Each drive wheel of a pallet truck runs on two thin bearings, 80 × 100 × 10 mm, on a fixed 80 mm seat. Their inner rings must be kept 8 mm apart and are clamped endwise with up to 15 kN through this part. The wheel's rim turns round it and has a shoulder of 95 mm bore, also 8 mm wide, between the outer rings. The inner rings are about 86 mm outside. The space is sealed by the bearings. With two wheels a truck, 400 are used a year.

This is a plain ring whose length matters most. It has to match the rim's 8 mm shoulder, or clamping the inner rings would load the balls sideways. So I turn it from S235 tube and face both ends.

The outside is 86 mm, to back the inner rings over nearly their full height. That leaves 4.5 mm to the turning rim. The bore is 80.1 mm, so it slides over the seat by hand and the bearings alone do the centring.

After the small chamfers each end has about 560 mm² of contact. At 15 kN that is 27 MPa, so mild steel needs no hardening.

CAD program (CadQuery, mm):

```python
"""Wheel spacer."""

import cadquery as cq

WHEEL_BEARING, WHEEL_BEARING_Z, AXLE_SHOULDER = (80, 100, 10), (53, 71), 85  # 61816-2RS/C3: the wider clearance takes up the press in the rim and the growth of the fixed seat, which is aluminium and runs warm


def tube(outer, bore, length, lead=0.5):
    return (
        cq.Workplane("XY")
        .circle(outer / 2)
        .circle(bore / 2)
        .extrude(length)
        .edges("%CIRCLE")
        .edges(cq.selectors.RadiusNthSelector(-1))
        .chamfer(0.5)
        .edges("%CIRCLE")
        .edges(cq.selectors.RadiusNthSelector(0))
        .chamfer(lead)
    )


spacer = tube(AXLE_SHOULDER + 1, WHEEL_BEARING[0] + 0.1, WHEEL_BEARING_Z[1] - WHEEL_BEARING_Z[0] - WHEEL_BEARING[2], 0.3)

result = spacer
```
